A quadcopter's camera head tilts between two side supports; this is the left one, which the tilt servo turns against. Datum: tilt axis, with x outward from the centre plane, y rearward, z up.

The head's side is at x 11.8 and has a 6.2 mm bore on the axis. Inside it, the servo's 3.2 mm shaft reaches from x 9 to 15.2, with a flat 1.1 mm behind the axis from x 9.5. The servo stalls at 20 N mm.

The hull offers a lug with its face at y 9.8, x 12 to 17.4, z −5.6 to 10.4. It has a pilot for a 1.7 mm screw (head 3.2 x 1.4) at x 14.8, z 5.2, and a port 3.1 wide and 6.4 high centred at x 14.8, z −0.9. The screw has to go in from the front.

The floor is at z −17.1. A folded motor pod, 20 mm across, stands with its axis at x 29.8, y 9.6. 100,000 a year; expect knocks on the nose.

The cheek is both a bearing for the head and the anchor for the servo's shaft, so I make it as one ABS moulding. It draws along the tilt axis, with one slide for the screw's pocket.

A trunnion of just under 6 mm starts at x 10.2 and runs in the head's 6.2 mm bore. Its blind bore is D-shaped and holds 5 mm of the servo's shaft. The draft narrows the bore to about 0.02 mm of play at the shaft's end, so the camera has little room to rattle.

The body is a shell 17.4 mm across, with side walls of 1.2 mm and an arm back to the lug. Its inner face at x 12.2 leaves 0.4 mm to the head. Two round steps close the outside and give depth over the trunnion.

One screw holds it, in a pocket from the front. A 2.7 mm wide key enters the lug's port about 8 mm below the screw and stops the cheek turning on it.

CAD program (CadQuery, mm):

```python
"""Left cheek."""

import math
import cadquery as cq

WALL = 1.2
PLAY = 0.2  # between mouldings that move on each other
CLEAR = 2.0
HEAD_ROOM = 3.6
LUG_FACE_Y = -54.5
LUG_Z = (11.5, 27.5)
CABLE_PORT, CABLE_PORT_Z = (3.1, 6.4), 16.2  # passes a JST SH plug
TILT_Y = -64.3
TILT_Z = 17.1
CHEEK_X, CHEEK_R, CHEEK_T, CHEEK_EDGE_R = 12.2, 8.7, 5.4, 0.8
CHEEK_STEPS = [(7.2, 1.2), (5.2, 1.2)]  # radius and height of each step of the cap
CHEEK_SCREW_X, CHEEK_SCREW_Z = 14.8, 5.2
TRUNNION_D, TRUNNION_BORE, TRUNNION_TIP_X = 6, 3.15, 10.2  # the bore's draft closes on the end of the servo's shaft
SERVO_FLAT = 1.1


def slope(degrees):
    return math.tan(math.radians(degrees))


def post(tip, root, d, draft):
    """A round boss or core pin between two points, d across at its tip and wider toward its root."""
    axis = cq.Vector(*root) - cq.Vector(*tip)
    cone = cq.Solid.makeCone(d / 2, d / 2 + axis.Length * slope(draft), axis.Length, cq.Vector(*tip), axis)
    return cq.Workplane(obj=cone)


def cheek_plan(inset, x):
    """Side view of a cheek: the round part and the arm to its lug."""
    back, low, high = LUG_FACE_Y - TILT_Y - inset, LUG_Z[0] - TILT_Z + inset, CHEEK_R - 0.5 - inset
    r = CHEEK_R - inset
    return (
        cq.Workplane("YZ", origin=(x, 0, 0))
        .moveTo(math.sqrt(r**2 - high**2), high)
        .threePointArc((-r, 0), (math.sqrt(r**2 - low**2), low))
        .lineTo(back, low)
        .lineTo(back, high)
        .close()
        .val()
    )


def cheek_body(inset, height, draft=0.6):
    """The cheek's plan raised from its inner side, narrowing outward."""
    plans = [cheek_plan(inset, CHEEK_X), cheek_plan(inset + height * slope(draft), CHEEK_X + height)]
    return cq.Workplane(obj=cq.Solid.makeLoft(plans))


outer, back, key = CHEEK_X + CHEEK_T, LUG_FACE_Y - TILT_Y, CABLE_PORT[0] / 2 - PLAY
CHEEK_KEY_Z = CABLE_PORT_Z - CABLE_PORT[1] / 2 - TILT_Z + 0.4

# room inside the cheek and its cap
inside = cq.Workplane("YZ", origin=(outer - 2, 0, 0))
room = (
    cheek_body(WALL, CHEEK_T - 1)
    .union(inside.circle(CHEEK_STEPS[0][0] - WALL).extrude(2.2))
    .union(inside.circle(CHEEK_STEPS[1][0] - 1).extrude(2 + CHEEK_STEPS[0][1]))
)

shell = cheek_body(0, CHEEK_T).faces(">X").edges().fillet(CHEEK_EDGE_R)
x = outer
for radius, height in CHEEK_STEPS:
    shell = shell.union(post((x + height, 0, 0), (x, 0, 0), 2 * radius - 0.4, 10))
    x += height
shell = shell.cut(room)

# trunnion, with a flat in its bore for the servo's shaft
shell = shell.union(post((TRUNNION_TIP_X, 0, 0), (x - 1, 0, 0), TRUNNION_D - 0.06, 0.6))
flat_x, flat_y = TRUNNION_TIP_X - 2, SERVO_FLAT + 0.08
flat = (
    cq.Workplane("XY")
    .polyline([(flat_x, flat_y), (x, flat_y - (x - flat_x) * slope(0.6)), (x, 3), (flat_x, 3)])
    .close()
    .extrude(3, both=True)
)
shell = shell.cut(post((x - 1.5, 0, 0), (TRUNNION_TIP_X - 1, 0, 0), TRUNNION_BORE, 0.6).cut(flat))

# Screw pocket in the cheek's front, and the screw's hole in its back.
pocket = post(
    (CHEEK_SCREW_X, back - WALL, CHEEK_SCREW_Z),
    (CHEEK_SCREW_X, -CHEEK_R - 1, CHEEK_SCREW_Z),
    HEAD_ROOM - 0.15,
    0.5,
)
screw_hole = cq.Workplane("XZ", origin=(CHEEK_SCREW_X, back + 1, CHEEK_SCREW_Z)).circle(CLEAR / 2).extrude(3)
shell = shell.cut(pocket.union(screw_hole))

# key in the lug's port
shell = shell.union(
    cq.Workplane("XY", origin=(CHEEK_SCREW_X - key, back - 0.5, CHEEK_KEY_Z)).box(2 * key, 2.5, 2, centered=False)
)

# A notch in the cheek's back: the leads' way out in the right cheek. The left one has it too, but no leads pass there.
tip, root = CHEEK_SCREW_X + 1.1, CHEEK_X - 1
low, high, spread = CHEEK_KEY_Z + 2.3, 1.8, (tip - root) * slope(3)
notch = (
    cq.Workplane("XZ", origin=(0, back + 1, 0))
    .polyline([(tip, low), (tip, high), (root, high + spread), (root, low - spread)])
    .close()
    .extrude(3)
)

result = shell.cut(notch)
```
